Four of these hold a battery box on two carbon cross tubes, so 400 are needed each year. Take the tube's axis as datum.

The tube is 25 outside with a 1.5 wall, which a hard local pinch would crack. The box's floor, 2 mm aluminium, lies level with its underside 18 above the axis. It has 3.4 holes 17 either side of the axis, and M3 × 16 screws come down through them from inside the box; nobody can reach a nut below.

Box and batteries weigh about 37 kg. In the hardest climb each clamp carries 160 N downward, and it must keep the box from sliding along the tube. Outdoors, wet, -10 to +40 °C.

Only the two screws from above are available, so they must both hold the floor and tighten the grip. The clamp is a ring with a flat top, slit on one side. On that side the screw passes the upper jaw freely, in a 3.4 hole, and threads into the lower jaw, so it draws the slit shut. The other screw threads straight into solid metal.

The bore is 25.15, close to the tube, so that the ring closes on it almost all round. Its wall is about 2.9, thin enough to flex, and the slit is 2 wide.

The top is 42 wide, which leaves 4 beyond each screw's axis. The clamp is 8 thick along the tube.

It is 6061-T6: the whole section is milled from one side of a plate, and the screw holes follow in a jig.

CAD program (OpenSCAD, mm):

```openscad
// Box clamp. A ring on the cross tube; the screw on +x draws its slit shut. The tube runs along y.

$fn = 96;

CLEAR = 3.4;  // clearance hole, M3
SEAT_PLAY = 0.15;
SKID_D = 25;
BRACE_Z = 400;
BOX_Z = 418;
BOX_CLAMP_T = 8;
BOX_CLAMP_D = 31;
BOX_CLAMP_SCREW = 17;

BOX_LIFT = BOX_Z - BRACE_Z;
BOX_CLAMP_SLIT = [10, 2];  // height and width of the slit
eps = 0.01;

module rounded_rectangle(width, height, r) {
    offset(r = r)
        square([width - 2 * r, height - 2 * r], center = true);
}

module section() {
    difference() {
        // fillets where the ring meets the block
        offset(r = -3.2) offset(delta = 3.2) {
            circle(d = BOX_CLAMP_D);
            translate([0, (BOX_LIFT + 2) / 2])
                rounded_rectangle(2 * BOX_CLAMP_SCREW + 8, BOX_LIFT - 2, 1);
        }
        circle(d = SKID_D + SEAT_PLAY);
        translate([BOX_CLAMP_SCREW, BOX_CLAMP_SLIT[0]])
            square([2 * BOX_CLAMP_SCREW, BOX_CLAMP_SLIT[1]], center = true);
    }
}

module clamp() {
    difference() {
        rotate([90, 0, 0])
            linear_extrude(BOX_CLAMP_T, center = true)
                section();
        for (s = [-1, 1])
            translate([s * BOX_CLAMP_SCREW, 0, -BOX_LIFT])
                cylinder(d = 3, h = 2 * BOX_LIFT + eps);
        translate([BOX_CLAMP_SCREW, 0, BOX_CLAMP_SLIT[0]])
            cylinder(d = CLEAR, h = BOX_LIFT - BOX_CLAMP_SLIT[0] + eps);
    }
}

clamp();
```
